At each end of a kiosk's hollow leg column, a flange joins the column to the body next to it; two per kiosk make 400 a year. The column is 284 x 150 mm outside with 2 mm walls, closed once welded so that no spanner can hold a nut inside, and from its centre the neighbouring body has clearance holes for M8 bolts at 35 and 118 mm to each side, 53 to front and rear, and at 76 to each side its cable ways: in the plinth below, openings 50 wide and 90 deep; in the torso above, M20 cable glands, one 29 to the front on one side and two 20 to front and rear on the other, whose locknuts, 26 across flats and 6 high, hang down into the column. The worst push on the kiosk bends this joint with 271 N m front to back, in rain and road salt.

Under 271 N m the flange pivots on the column's edge, 128 mm from the far row of four bolts, so each pulls with 0.53 kN. The bolt axis is 20 mm from the wall. Over a strip 40 mm wide, 4 mm plate sees 530 × 20 / (40 × 4² / 6) = 100 MPa, under half the yield of S235. At 2 mm it would be four times as much, and would yield.

The flange is a laser-cut plate of 284 x 150 mm, flush with the column it is welded to. Nobody can hold a nut inside the closed column, so eight holes of 10.5 mm locate M8 weld nuts, and the bolts come from outside. Two slots of 50 x 90 mm continue the cable ways and clear the glands' locknuts by 1 mm, with more than 10 mm of plate between slot and nut holes. The nuts' threads are masked for coating.

The model, in build123d:

```python
"""Leg flange."""

from build123d import *

HEAVY = 2
PLATE = 4
LEGS_W = 284
LEGS_D = 150
LEG_BOLT_X, LEG_BOLT_Y = (35, 118), 53
DUCT, DUCT_X = (50, 90), 76  # cable way of each leg
WELD_NUT_PILOT = 10.5  # DIN 929 M8


def both(half, middle=0):
    return middle - half, middle + half


def grid(us, vs):
    return [(u, v) for u in us for v in vs]


def holes(d, points):
    with Locations(*points):
        Circle(d / 2, mode=Mode.SUBTRACT)


LEG_BOLTS = grid([s * x for s in (-1, 1) for x in LEG_BOLT_X], both(LEG_BOLT_Y))


def leg_openings(bolt):
    holes(bolt, LEG_BOLTS)
    with Locations(*grid(both(DUCT_X), [0])):
        SlotOverall(DUCT[1], DUCT[0], rotation=90, mode=Mode.SUBTRACT)


with BuildPart() as part:
    with BuildSketch():
        RectangleRounded(LEGS_W, LEGS_D, 2 * HEAVY)
        leg_openings(WELD_NUT_PILOT)
    extrude(amount=PLATE)

result = part.part
```
